Two processors in a server are cooled in a tunnel that hangs under a plastic deck, with two fans between their heatsinks. The tunnel needs a wall on each side.

Datum: under the tunnel's middle; x across, y along, z from the chassis underside, in mm.

- Heatsinks are 86 wide. Their fins run from y = 44 to 96 and from -44 to -96, between z = 65 and 139.
- Cross plates 1 thick, 89 wide, stand at y = -42, 0 and 42. Their tabs, 10 high, come through at z = 84 and 138, and carry the fans.
- The deck's underside is at z = 158, with clearance holes for M3 screws from above at x = ±34, y = ±97.
- Memory sockets begin at x = 47.
- Load: two fan units of about 0.3 kg, and a 30 N push when one is plugged in.
- 4,000 a year.

The wall has to fit between the cross plates' edge at x = 44.5 and the memory at x = 47, so 1 mm galvanised steel is a natural choice. It is laser-cut and bent.

The main panel runs to y = ±96, the ends of the fins, and from z = 44 to z = 156, so it closes the heatsinks' sides over the fins' whole height. Each sink has 1.5 mm at its side.

The deck's screws lie just past the fins. Only a strip at the top, from z = 146 up, runs on to y = ±104. There two tabs 14 mm wide bend inward under the deck. Their 4.2 mm holes take clinched M3 nuts, because the screws come from above and nobody can hold a loose nut inside.

Six slots of 1.2 x 10.2 mm take the cross plates' tabs. The wall is symmetrical end to end, so turned half round it makes the other side.

The part in FreeCAD (millimetres):

```python
"""Tunnel side. One side of the processors' air tunnel; the origin lies under the tunnel's middle."""

import math

import FreeCAD as App
import Part
from FreeCAD import Vector

T = 1
STANDOFF_HOLE = 4.2
TAB = 10
TAB_PLAY = 0.2
SIDES = (1, -1)
FAN_BAY = 41
TUNNEL_W = 89
TUNNEL_SCREW = (34, 97)
DIVIDER_TABS = (84, 138)
SHROUD_T = 2
DECK_Z = 160
CPU_Y = 70
FIN_L = 52

x, top = (TUNNEL_W + T) / 2, DECK_Z - SHROUD_T
inside, outside = x - T / 2, x + T / 2
bend = top - 2 * T

parts = []
for end, bottom in ((CPU_Y + FIN_L / 2, 44), (TUNNEL_SCREW[1] + 7, 146)):
    parts.append(Part.makeBox(T, 2 * end, bend - bottom, Vector(inside, -end, bottom)))

diagonal = math.sqrt(0.5)
for s in SIDES:
    y = s * TUNNEL_SCREW[1] - 7
    center = Vector(inside - T, y, bend)
    outer_arc = Part.Arc(
        Vector(outside, y, bend),
        center + Vector(2 * T * diagonal, 0, 2 * T * diagonal),
        Vector(outside - 2 * T, y, top),
    )
    lip = Part.makePolygon([
        Vector(outside - 2 * T, y, top),
        Vector(TUNNEL_SCREW[0] - 6, y, top),
        Vector(TUNNEL_SCREW[0] - 6, y, top - T),
        Vector(inside - T, y, top - T),
    ])
    inner_arc = Part.Arc(
        Vector(inside - T, y, top - T),
        center + Vector(T * diagonal, 0, T * diagonal),
        Vector(inside, y, bend),
    )
    web = Part.makePolygon([
        Vector(inside, y, bend),
        Vector(inside, y, 150),
        Vector(outside, y, 150),
        Vector(outside, y, bend),
    ])
    profile = Part.Wire(
        [outer_arc.toShape()] + lip.Edges + [inner_arc.toShape()] + web.Edges
    )
    flange = Part.Face(profile).extrude(Vector(0, 14, 0))
    parts.append(flange)

side = parts[0].multiFuse(parts[1:])

screw_holes = [
    Part.makeCylinder(STANDOFF_HOLE / 2, top, Vector(TUNNEL_SCREW[0], s * TUNNEL_SCREW[1], 0))
    for s in SIDES
]
tab_w, tab_h = T + TAB_PLAY, TAB + TAB_PLAY
tab_windows = [
    Part.makeBox(
        TUNNEL_W, tab_w, tab_h,
        Vector(0, n * (FAN_BAY + T) - tab_w / 2, z - tab_h / 2),
    )
    for n in (-1, 0, 1)
    for z in DIVIDER_TABS
]

result = side.cut(screw_holes + tab_windows).removeSplitter()
Part.show(result)
```
